- Ties a front post to a middle post, low in the cage of a trailer wash cart. The cage is narrower at the front.
- Datum: the centre of the front post's rear face, at the rail's mid-height. The middle post's front face is parallel to it, 762 mm further back, and its centre is 152.4 mm further out at the same height.
- Both posts are 50.8 mm square.
- One is needed on each side of the cart, leaning opposite ways.
- Load: up to 300 N along its length. The left one also carries two light clips with thin air and signal lines underneath.
- Daily washing with alkaline detergent.
- Yearly need: 48.

Two parallel faces, offset sideways, call for a straight tube with parallel mitres. The angle is atan(152.4 / 762) = 11.3 degrees, and the centre line is 777.1 mm long.

Because the two cuts are parallel, the same piece serves both sides: turned half round about its own length, it leans the other way. The shop saws one item at one saw setting.

I take 50.8 mm square tube in 304 to match the posts. The mitred end is 51.8 mm wide, only 0.5 mm over the post at each edge, which the weld covers. With a 1.2 mm wall the section is 232 mm², so 300 N gives 1.3 MPa. The flat underside gives the line clips a seat.

The part in OpenSCAD (millimetres):

```openscad
// Lower rail.

$fn = 96;

TUBE = 50.8;  // 2 in square tube
TUBE_R = 3.5;
LIGHT_WALL = 1.2;  // posts and rails of the cage
CHASSIS_Y = 609.6;  // half length
END_Y = CHASSIS_Y - TUBE / 2;
NOSE_X = 292.1;  // post centres
CAGE_X = 444.5;
MID_Y = 228.6;
RUN = END_Y + MID_Y - TUBE;
SPREAD = CAGE_X - NOSE_X;
SLANT_L = norm([RUN, SPREAD]);

module rounded_square(size, r) {
    offset(r) offset(delta = -r) square(size, center = true);
}

// Square tube along z from 0; both saw cuts rise along x by the given slope.
module box_section(length, size, wall, r, slope) {
    multmatrix([
        [1, 0, 0, 0],
        [0, 1, 0, 0],
        [slope, 0, 1, 0],
        [0, 0, 0, 1]
    ])
        linear_extrude(length)
            difference() {
                rounded_square(size, r);
                rounded_square(size - 2 * wall, r - wall);
            }
}

box_section(SLANT_L, TUBE, LIGHT_WALL, TUBE_R, SPREAD / RUN);
```
